Upper half of an underwater drone's flooded hull, 3,000 a year. In mm: x across, y aft from a point 10 behind the nose's tip, z up from the axis.

- Lower shell: joint at z 7 to y 90, falling to 1.5 from y 163; screws at (±117, 81), (±101, 176), (±22, 352).
- Nose cover: seam from (0, 31.5) to (±125, 67).
- Thrusters, 75 × 42: (±125, 126, 16.7), tops 30° inward; (±111, 227, 44.2), fore-and-aft; (±90, 325, −14), tops 30° outward.
- Middle brackets: screws x ±53.9, ±65.9, y 218.5, 235.5, seat z 13.6.
- Sealed tube: 88, collars 94 at y 72–81, 253–262.
- Grooves: lamps 26 at (±95, 73.3, 7); tether socket 14, with upright flats 12 apart, at (0, 359, 1.5).
- Handle post: 24 × 23 oval at (0, 329.5, 33.3), deck 20° down aft; screw leans 40° aft; pegs 4 at x ±9.3.
- Foam fills it.

Loads: 100 N on a thruster, 6.8 N m from the handle.

The hull floods, so this shell carries handling loads and guides water, but no depth pressure. I mould it in PC-ABS with a wall of 2.6 mm at the crown, 2.1 on the rear deck, 2.2 in the wells and at most 1.9 in the troughs. Draft thickens the ribs toward the skin: from 1.4 mm at their free edge they would come to between 1.5 and 2.2, over 70% of the wall, and sink marks would show outside. So the tube's saddles and the middle webs and bulkheads start at 0.8 mm, and meet the skin at 0.9 to 1.6. Only at the troughs' upper edges, where the bulkheads are 1.4 on a wall of 1.9, may a mark still show. The deck ribs keep their 1.4 for the handle's moment, and their marks stay. The saddles of lamps and tether socket start at 2 mm and meet the skin at 2.2 to 2.5, about as thick as the wall itself; thinner ones would sit loose in the grooves, so these marks stay too.

Everything inside is drawn downward: screw bosses, saddles for tube, lamps and tether socket, and small crush ribs that take up the tube's play against its collars. These overlap the collars by about 0.2 mm, since the moulding's own spread would swallow an overlap of 0.02.

A hand on a middle thruster pulls at four bosses. They stand in a grid of webs between two bulkheads, so the load spreads into the skin. 100 N down on the duct pulls at each outer boss with 100 × 57.1 / 12 / 2 = 238 N, 14.5 mm from a bulkhead: 3,450 N mm in the web between them. At 1.03 mm thick on average and 26.4 high, that web bends to 29 MPa even without the skin's help; PC-ABS yields at about 50.

The handle's moment enters at a pad under its post. Two ribs along the deck and one across lead it on toward the tether socket's rib.

Round wells carry on the front ducts' bores, and a trough runs ahead of and behind each middle duct, so the skin doesn't block the flow. Ten 3 mm holes in the rear deck let trapped air out, but the crown near y 160 stands 11 mm higher and would keep its air while the hull lies level, so two more 3 mm holes go in there, at x ±5. The middle webs and bulkheads also shut in three cells a side, open only below, which would hold about 12 ml of air a side; each has a 3 mm hole through the skin, at x ±57 and y 211, 227 and 243. The handle's screw and peg holes lean 40° from the draw, so they are drilled afterwards in a jig.

The part in build123d (millimetres):

```python
"""Upper shell."""

import functools
import math
from build123d import *

HULL = [(-10, 0, 0, 0), (-10, 69, 33, 0), (50, 118, 69, 0), (185, 141, 87, 0), (318, 101, 38, 0), (373, 79, 36, 0), (373, 0, 0, 0)]
CHEEK = [(23, 0, 0, 7), (23, 80, 27, 7), (61, 114, 34, 7), (118, 106, 45, 7), (174, 94, 57, 1), (212, 73, 49, 0), (212, 0, 0, 0)]
CHEEK_X = 38
WALL = 2.6
RIB = 1.4
THIN_RIB = 0.8  # free edge of the tube's saddles, the middle webs and bulkheads: draft thickens them toward the skin
DRAFT, SHUT_OFF = 1, 3
SEAM = 0.3  # reveal between the covers
PARTING = [(90, 7), (163, 1.5)]  # y, z: level before and behind the front ducts
NOSE_SEAM = [(0, 31.5), (20, 33), (40, 38), (60, 47), (78, 56.5), (100, 64), (125, 67), (150, 67)]
RIDGE = [(36, 48, 3.9), (37, 75, 2.4), (37, 110, 2.1), (35, 165, 2.1), (31, 220, 2.1), (26, 275, 2.1), (22, 310, 2.3), (19, 332, 3.9)]  # x, y, depth of its axis
RIDGE_R = 3.2
VENT_D, VENT_Y, VENT_PITCH, VENT_ROWS = 3, 287, 10, (2, 3, 3, 2)  # holes in each row along the deck
AIR_HOLES = [(5, 160), (57, 211), (57, 227), (57, 243)]  # x on each side, y: in the crown, and over the cells between the middle webs
SHELL_SCREWS = [(117, 81), (101, 176), (22, 352)]
PILOT = 2.3
BOSS_D = 6
REGISTER = 1.5
CORE_PIN = 23
LAMP_X, LAMP_Y, LAMP_Z = 95, 61, PARTING[0][1]  # y: the back of the glass
TETHER_Y = 359
HANDLE_AT, HANDLE_LEAN = (0, 351, 59), 40
POST_FOOT = (12, 11.5)
POST_LENGTH = 33.5
DECK_SLOPE = 20
HANDLE_SCREW = (4.2, 32)
HANDLE_SEAT = 39.5
PEG_D, PEG_X, PEG_L = 4, 9.3, 4  # two pegs key the post in the deck
DECK_RIB, CROSS_RIB, DECK_RIB_DEPTH = (5.5, 305), (15, 338), 11  # under the post: two ribs along the deck (x, fore end), one across (half width, y); their depth under its seat
CANT, ROOT_LEAN = 30, 32  # the middle ducts' roots lean inward from straight down
FRONT_AT, MIDDLE_AT, REAR_AT = (125, 126, 16.7), (111, 227, 44.2), (90, 325, -14)
DUCT_L = 42
DUCT_R = 37.2
DUCT_END_R = 36
SCOOP_R = 34.2
PAD_X = 44
SHEET = 4
BEND_R = 5
ROW_PITCH = 12
BEAM_W = 38
BRACKETS = {"front": (BEAM_W, 23, 9.5, 90 + CANT, 14), "rear": (BEAM_W, 23, 9.5, 90 - CANT, 9.5), "middle": (27, 17, 10, ROOT_LEAN, 8.5)}
BULKHEAD_Y, CRADLE_X, CRUSH_X = DUCT_L / 2 + 2, 40, 28  # bulkheads: before and behind a middle duct's centre
LAMP_GROOVE = (26, 11, 13.6)
TUBE_Y = 72
TUBE_L = 190
TUBE_D = 88
COLLAR_L = 9
UP = (Align.CENTER, Align.CENTER, Align.MIN)
SIDES = (1, -1)
FAR = 90  # clear of the hull, above and below


def sin(a):
    return math.sin(math.radians(a))


def cos(a):
    return math.cos(math.radians(a))


def tan(a):
    return math.tan(math.radians(a))


def aft(y, x=0, z=0):
    """A frame in the hull whose z points to the tail."""
    return Location(Plane((x, y, z), (1, 0, 0), (0, 1, 0)))


def thruster_frame(station, side):
    (x, y, z), axis, out = {"front": (FRONT_AT, (-sin(CANT), 0, cos(CANT)), (cos(CANT), 0, sin(CANT))),
                            "middle": (MIDDLE_AT, (0, 1, 0), (sin(ROOT_LEAN), 0, cos(ROOT_LEAN))),
                            "rear": (REAR_AT, (sin(CANT), 0, cos(CANT)), (cos(CANT), 0, -sin(CANT)))}[station]
    return Location(Plane((side * x, y, z), (side * out[0], *out[1:]), (side * axis[0], *axis[1:])))


def bracket_frame(station, side):
    """On the duct's pad: z away from the duct, x toward the bend."""
    toward = (0, -side, 0) if station == "middle" else (0, 0, -1)
    return thruster_frame(station, side) * Location(Plane((-PAD_X, 0, 0), toward, (-1, 0, 0)))


def foot_frame(station):
    """In the bracket's frame, at the end of the bend, on the face that the foot stands on."""
    _, _, run, bend, _ = BRACKETS[station]
    return Pos(run, 0, SHEET + BEND_R) * Rot(0, -bend, 0) * Pos(0, 0, -SHEET - BEND_R)


def foot_holes(station):
    """In the bracket's frame: the outer pair, then the inner."""
    _, pitch, _, _, reach = BRACKETS[station]
    return [foot_frame(station) * Pos(x, s * pitch / 2) for x in (reach, reach + ROW_PITCH) for s in SIDES]


def foot_rows(station):
    """In the hull: x of the outer and the inner screws, y of the fore and the aft ones, z of the foot's face."""
    places = [(bracket_frame(station, 1) * hole).position for hole in foot_holes(station)]
    return (places[0].X, places[2].X), sorted(place.Y for place in places[:2]), places[0].Z


HANDLE = Pos(HANDLE_AT) * Rot(-HANDLE_LEAN, 0, 0)
POST_SEAT = Pos(0, 0, -POST_LENGTH) * Rot(HANDLE_LEAN - DECK_SLOPE, 0, 0)  # in the handle's frame
PEGS = [Pos(s * PEG_X, 0, -POST_LENGTH) for s in SIDES]  # in the handle's frame


def outline(points, plane=Plane.XZ):
    """A face through the points: in XZ it is the half section of a round piece."""
    return plane * Face(Wire.make_polygon(points))


def taper(x, y, z0, z1, d, draft=0.5):
    """An upright boss or pin, d across at z0, that grows toward z1."""
    return Solid.make_cone(d / 2, d / 2 + abs(z1 - z0) * tan(draft), abs(z1 - z0), Plane((x, y, z0), z_dir=(0, 0, z1 - z0)))


def pad(x0, x1, y0, y1, z0, z1, draft=0.5):
    """An upright rib or block with that plan at z0, which grows toward z1."""
    g = abs(z1 - z0) * tan(draft)
    rings = [Wire.make_polygon([(min(x0, x1) - e, y0 - e, z), (max(x0, x1) + e, y0 - e, z), (max(x0, x1) + e, y1 + e, z), (min(x0, x1) - e, y1 + e, z)]) for z, e in ((z0, 0), (z1, g))]
    return Solid.make_loft(rings, ruled=True)


def rod(place, r, z0, z1):
    return place * Solid.make_cylinder(r, z1 - z0, Plane.XY.offset(z0))


def oval(place, a, b):
    return place * Wire([Edge.make_ellipse(a, b)])


def both(shape):
    return [shape, shape.mirror(Plane.YZ)]


ARCH = (1, 1 / 3, 1 / 3, 1)  # weights of half an ellipse


def lines_at(rows, t):
    n = len(rows) - 1
    return [sum(math.comb(n, k) * t**k * (1 - t) ** (n - k) * row[i] for k, row in enumerate(rows)) for i in range(4)]


def hull_depth(x, y):
    """Half the hull's thickness at a place in plan."""
    _, w, h, _ = min((lines_at(HULL, k / 2000) for k in range(2001)), key=lambda at: abs(at[0] - y))
    return h * math.sqrt(1 - (x / w) ** 2)


def flank(rows, x0, inset):
    """One side of a body of elliptical sections, drawn in by inset."""
    wide, high = (max(lines_at(rows, k / 50)[i] for k in range(51)) for i in (1, 2))
    first, last = rows[0][0], rows[-1][0]
    net = []
    for y, w, h, mid in rows:
        y, w, h = y + inset * (first + last - 2 * y) / (last - first), w * (1 - inset / wide), h * (1 - inset / high)
        net.append([(x0, y, mid - h), (x0 + 2 * w, y, mid - h), (x0 + 2 * w, y, mid + h), (x0, y, mid + h)])
    return Face.make_bezier_surface(net, [ARCH] * len(rows))


@functools.cache
def hull(inset=0):
    return Solid(Shell(both(flank(HULL, 0, inset))))


@functools.cache
def skin(inset=0):
    """The hull with its two cheeks."""
    side = flank(CHEEK, CHEEK_X, inset)
    cheek = Solid(Shell([side, Face(Wire([e for e in side.edges() if e.length > 1]))]))
    return hull(inset).fuse(*both(cheek))


def ridges(up):
    path = Edge.make_spline([Vector(x, y, up * (hull_depth(x, y) - sunk)) for x, y, sunk in RIDGE])
    return both(Solid.sweep(Face(Wire.make_circle(RIDGE_R, Plane(path @ 0, (0, 0, -up), path % 0))), path))


def beyond_parting(up, gap=0):
    """All that lies above (1) or below (-1) the parting of the shells."""
    (y0, z0), (y1, z1) = PARTING
    points = [(-40, z0 + gap), (y0, z0 + gap), (y1, z1 + gap), (420, z1 + gap), (420, up * FAR), (-40, up * FAR)]
    return Solid.extrude(outline(points, Plane.YZ.offset(-180)), (360, 0, 0))


def beyond_seam(far_y, gap=0):
    """All that lies between the nose cover's seam and far_y. The seam leans aft from the parting, for draft."""
    plan = [(-x, y) for x, y in NOSE_SEAM[:0:-1]] + NOSE_SEAM
    rings = []
    for z in (-FAR - 5, LAMP_Z, FAR + 5):
        curve = Edge.make_spline([Vector(x, y + gap + abs(z - LAMP_Z) * tan(SHUT_OFF), z) for x, y in plan])
        rings.append(Wire([curve, *Wire.make_polygon([curve @ 1, (plan[-1][0], far_y, z), (plan[0][0], far_y, z), curve @ 0], close=False).edges()]))
    return Solid.make_loft(rings, ruled=True)


def notch(at, inner_x, z0, z1, half=DUCT_R + 0.2, reach=35, lean=0):
    """An upright cut for a canted duct, open outboard and round at inner_x; from z0 to z1 it widens, and leans inboard."""
    rings = []
    for z, more, shift in ((z0, -0.3, 0), (z1, abs(z1 - z0) * tan(0.6) - 0.3, lean)):
        end = Pos(inner_x + reach - shift, at[1], z) * Edge.make_ellipse(reach + more, half + more, start_angle=90, end_angle=270)
        a, b = end @ 0, end @ 1
        rings.append(Wire([end, *Wire.make_polygon([b, (175, b.Y, z), (175, a.Y, z), a], close=False).edges()]))
    return Solid.make_loft(rings, ruled=True)


def rim_x(at, end):
    """How far inboard the rim of a canted duct reaches; end is 1 for the rim that leans inward."""
    return at[0] - end * DUCT_L / 2 * sin(CANT) - (DUCT_END_R + 0.3) * cos(CANT)


def duct_room(past=0):
    """The room of a duct, with its reveal; past: how far the flow runs on beyond the duct's top end."""
    r, z = DUCT_END_R + 0.25, DUCT_L / 2 + SEAM
    with BuildPart() as room:
        with BuildSketch(Plane.XZ):
            with BuildLine():
                ThreePointArc((r, -z), (DUCT_R + SEAM, 0), (r, z))
                Polyline((r, z), *[(r, z + past)] * bool(past), (0, z + past), (0, -z), (r, -z))
            make_face()
        revolve()
    return room.part


def channel(more=0):
    """The trough of a middle thruster: it rises out of the shoulder ahead of the duct and runs out straight behind."""
    r, z = SCOOP_R + more, -DUCT_L / 2
    with BuildPart() as trough:
        with BuildSketch(Plane.XZ):
            with BuildLine():
                TangentArc((r, z), (r - 15, z - 38), tangent=(0, -1))
                Polyline((r - 15, z - 38), (0, z - 38), (0, 75), (r, 75), (r, z))
            make_face()
        revolve()
    return both(thruster_frame("middle", 1) * trough.part)


def scoop(station, more=0):
    """The well that continues a canted duct through the hull."""
    span = (DUCT_L / 2 + SEAM - bool(more) * 1, 75) if station == "front" else (-75, -DUCT_L / 2 - SEAM + bool(more) * 1)
    return both(rod(thruster_frame(station, 1), SCOOP_R + more, *span))


def parting_z(y):
    return PARTING[0][1] if y < FRONT_AT[1] else PARTING[1][1]


def boss_z(y):
    """Where a boss of the upper shell sits in the collar of the lower one."""
    return max(parting_z(y) - REGISTER, PARTING[1][1] + SEAM)


def cradles(up):
    """Ribs that grip the pressure tube, with crush ribs against its collars, and the lamps and the tether socket in their grooves."""
    ribs = []
    for collar, way in ((TUBE_Y + COLLAR_L, 1), (TUBE_Y + TUBE_L - COLLAR_L, -1)):
        y = collar + 1.3 * way
        crush = pad(CRUSH_X - 0.6, CRUSH_X + 0.6, *sorted((collar - 0.17 * way, y)), up * 33, up * 70)
        ribs.append(pad(-CRADLE_X, CRADLE_X, y - THIN_RIB / 2, y + THIN_RIB / 2, up * 24, up * 70).fuse(*both(crush)) - rod(aft(y), TUBE_D / 2 + 0.03, -5, 5))
    d, z0, z1 = LAMP_GROOVE
    y = LAMP_Y + (z0 + z1) / 2
    ribs += both(pad(LAMP_X - 18, LAMP_X + 18, y - 1, y + 1, LAMP_Z + up * 2, up * 60) - rod(aft(y, LAMP_X, LAMP_Z), d / 2 + 0.03, -5, 5))
    z = parting_z(TETHER_Y)
    return ribs + [pad(-15, 15, TETHER_Y - 1, TETHER_Y + 1, z + up * 2.6, up * 40) - (rod(aft(TETHER_Y, 0, z), 7.03, -5, 5) & pad(-6.05, 6.05, TETHER_Y - 5, TETHER_Y + 5, z + up * 8, z - up))]


def cored_bosses(places, z, up, webs):
    """Bosses from z to the skin, on their webs."""
    bosses = webs[0].fuse(*webs[1:], *(taper(x, y, z, up * 70, BOSS_D) for x, y in places))
    return both(bosses.cut(*(taper(x, y, z - up, up * min(hull_depth(x, y) - WALL - 0.4, up * z + CORE_PIN), PILOT + 0.1, -0.55) for x, y in places)))


def middle_bosses():
    """Four bosses in a grid of webs, between two bulkheads that run out to the rim and leave a way for the leads."""
    (outer, inner), ys, z = foot_rows("middle")
    ends = [MIDDLE_AT[1] + s * BULKHEAD_Y for s in (-1, 1)]
    webs = [pad(inner - 2, 130, y - THIN_RIB / 2, y + THIN_RIB / 2, PARTING[1][1] + 1, 70) - pad(inner - 9, inner + 6, y - 3, y + 3, z - 4, 0, DRAFT) for y in ends]
    webs += [pad(x - THIN_RIB / 2, x + THIN_RIB / 2, *ends, z + 1, 70) for x in (outer, inner)] + [pad(inner, outer, y - THIN_RIB / 2, y + THIN_RIB / 2, z + 1, 70) for y in ys]
    return cored_bosses([(x, y) for x in (outer, inner) for y in ys], z, 1, webs)


def deck_ribs():
    """They lead the handle's moment from its screw and the rim of its post into the deck and the tether socket's rib."""
    (x, fore), (half, y) = DECK_RIB, CROSS_RIB
    ribs = pad(-half, half, y - RIB / 2, y + RIB / 2, 15, 50).fuse(*both(pad(x - RIB / 2, x + RIB / 2, fore, TETHER_Y, 10, 50)))
    return ribs & rod(HANDLE * POST_SEAT, 60, -DECK_RIB_DEPTH, 30)


def tether_hole():
    return rod(aft(TETHER_Y, 0, parting_z(TETHER_Y)), 9.2, 4, 30)


@functools.cache
def upper_form():
    """The upper shell's outside, as one block."""
    with BuildPart() as form:
        add(skin())
        add(ridges(1))
        add(beyond_parting(1, SEAM).fuse(*both(taper(*SHELL_SCREWS[0], boss_z(SHELL_SCREWS[0][1]), 12, BOSS_D + 0.8))), mode=Mode.INTERSECT)
        add(beyond_seam(400, SEAM), mode=Mode.INTERSECT)
        add(scoop("front"), mode=Mode.SUBTRACT)
        add(channel(), mode=Mode.SUBTRACT)
        add(both(thruster_frame("middle", 1) * duct_room()), mode=Mode.SUBTRACT)
        a, b = POST_FOOT
        add(Solid.make_loft([oval(HANDLE * POST_SEAT, a + 0.15, b + 0.15), oval(HANDLE * POST_SEAT * Pos(0, 0, 5), a + 0.5, b + 2.3)], ruled=True), mode=Mode.SUBTRACT)
    return form.part


@functools.cache
def upper_room():
    """What is hollow under the upper shell, with its openings."""
    with BuildPart() as room:
        add(skin(WALL))
        add(scoop("front", 2.2) + channel(1.9), mode=Mode.SUBTRACT)
        add(cradles(1) + middle_bosses(), mode=Mode.SUBTRACT)
        for x, y in SHELL_SCREWS:
            z = boss_z(y)
            add(both(taper(x, y, z - 1, 60, BOSS_D) - taper(x, y, z + 13, z - 2, PILOT - 0.1, 0.3)), mode=Mode.SUBTRACT)
        # pad under the handle's post, and the seat of its screw
        seat, head = (HANDLE * POST_SEAT).position, HANDLE * Pos(0, 0, -HANDLE_SEAT)
        add(taper(0, seat.Y, 10, 50, 29, DRAFT) & rod(HANDLE * POST_SEAT, 40, -WALL, 30), mode=Mode.SUBTRACT)
        add(taper(0, head.position.Y, 10, 50, 10.5, DRAFT) & rod(head, 40, 0, 30), mode=Mode.SUBTRACT)
        add(deck_ribs(), mode=Mode.SUBTRACT)
        add(both(notch(FRONT_AT, rim_x(FRONT_AT, 1), 50, -10) & rod(thruster_frame("front", 1), 120, -90, DUCT_L / 2 + SEAM)))
        add(both(thruster_frame("rear", 1) * duct_room(20)))
        add(tether_hole())
        for k, count in enumerate(VENT_ROWS):
            with Locations(((k - (len(VENT_ROWS) - 1) / 2) * VENT_PITCH, VENT_Y, 30)), GridLocations(0, VENT_PITCH, 1, count):
                Cylinder(VENT_D / 2, 30, align=UP)
        with Locations([(s * x, y, 30) for x, y in AIR_HOLES for s in SIDES]):
            Cylinder(VENT_D / 2, 30, align=UP)
    return room.part


with BuildPart() as shell:
    add(upper_form())
    add(upper_room(), mode=Mode.SUBTRACT)
    add(rod(HANDLE, HANDLE_SCREW[0] / 2 + 0.2, -HANDLE_SEAT - 1, -POST_LENGTH + 2), mode=Mode.SUBTRACT)
    add([rod(HANDLE * peg, PEG_D / 2 + 0.05, -PEG_L - 1, 2) for peg in PEGS], mode=Mode.SUBTRACT)

result = shell.part
```
